Two discs turn with each spindle, and a hydraulic piston pinches them between fixed faces to hold the spindle during milling. One design must serve both places; 320 are needed a year.

Measured about the spindle's axis, the fixed faces offer friction from 99 to 109.5 across; slots begin beyond that. The hub of the disc is clamped between flat faces 60 across. A 34.97 spigot passes through it. On a 45 circle stand four 6 mm dowels, 90° apart, with an M6 screw 27° to each side of every dowel.

Released, each friction side has a gap of 0.15. Closing the stack moves one disc's rim 0.15 along the axis and the other's 0.45, while the hubs stay put.

The piston presses with up to 23.4 kN. At a friction of 0.10 and radius 52, two faces give each disc 23.4 x 2 x 0.10 x 52 = 243 N m. Everything is oily.

The disc must be soft along the axis and strong round it, which suits thin, hard sheet. It is laser-cut from hardened spring-steel strip, 0.61 thick.

- **Bending:** the free web runs from radius 30 to 49.5. Over those 19.5 mm the thin sheet gives the 0.45 that the rear disc needs, and springs back.
- **Outside:** 109, as large as the friction faces allow before their slots at 109.5. A larger radius gives more torque from the same force.
- **Dowel holes:** 6 H7, reamed together with the spindle so that no play is left. Without help from the screws' friction, each dowel presses with 243 / (4 x 0.0225) = 2.7 kN on 6 x 0.61 mm, or 738 MPa. Soft steel would be crushed there, which is why the strip is hardened.
- **Bore and screw holes:** 35.2 and 6.6. Both are clear of their mates, so the dowels alone locate the disc.

CAD program (build123d, mm):

```python
"""Brake disc."""

from build123d import *

ABOVE, BELOW = (Align.CENTER, Align.CENTER, Align.MIN), (Align.CENTER, Align.CENTER, Align.MAX)
M4 = (4, 0.7)
M5 = (5, 0.8)
M6 = (6, 1)
M8 = (8, 1.25)
CLEAR = {M4: 4.5, M5: 5.5, M6: 6.6, M8: 9}
DOWEL_D = 6
DISC_D = 109
DISC_T = 0.61
TAIL_PCD = 45
DISC_BORE = 35.2
TAIL_DOWEL_ANGLES, TAIL_SCREW_ASIDE = (0, 90, 180, 270), 27
TAIL_SCREW_ANGLES = [a + side * TAIL_SCREW_ASIDE for a in TAIL_DOWEL_ANGLES for side in (-1, 1)]  # at 15 N m their friction takes 270 N m off the dowels


def round_about(diameter, angles, z=0):
    """Places on a bolt circle."""
    return [Rot(0, 0, a) * Pos(diameter / 2, 0, z) for a in angles]


def drill(places, diameter, depth):
    with Locations(*places):
        Cylinder(diameter / 2, depth, align=BELOW, mode=Mode.SUBTRACT)


def tail_holes(thickness, dowel_hole=DOWEL_D):
    """For the tail's screws and dowels, in each piece that they pass."""
    return [(round_about(TAIL_PCD, angles, thickness), d, thickness) for angles, d in ((TAIL_SCREW_ANGLES, CLEAR[M6]), (TAIL_DOWEL_ANGLES, dowel_hole))]


bore = DISC_BORE
outside = DISC_D
thickness = DISC_T
rows = tail_holes(DISC_T)

with BuildPart() as ring:
    Cylinder(outside / 2, thickness, align=ABOVE)
    Hole(bore / 2)
    for holes in rows:
        drill(*holes)

result = ring.part
```
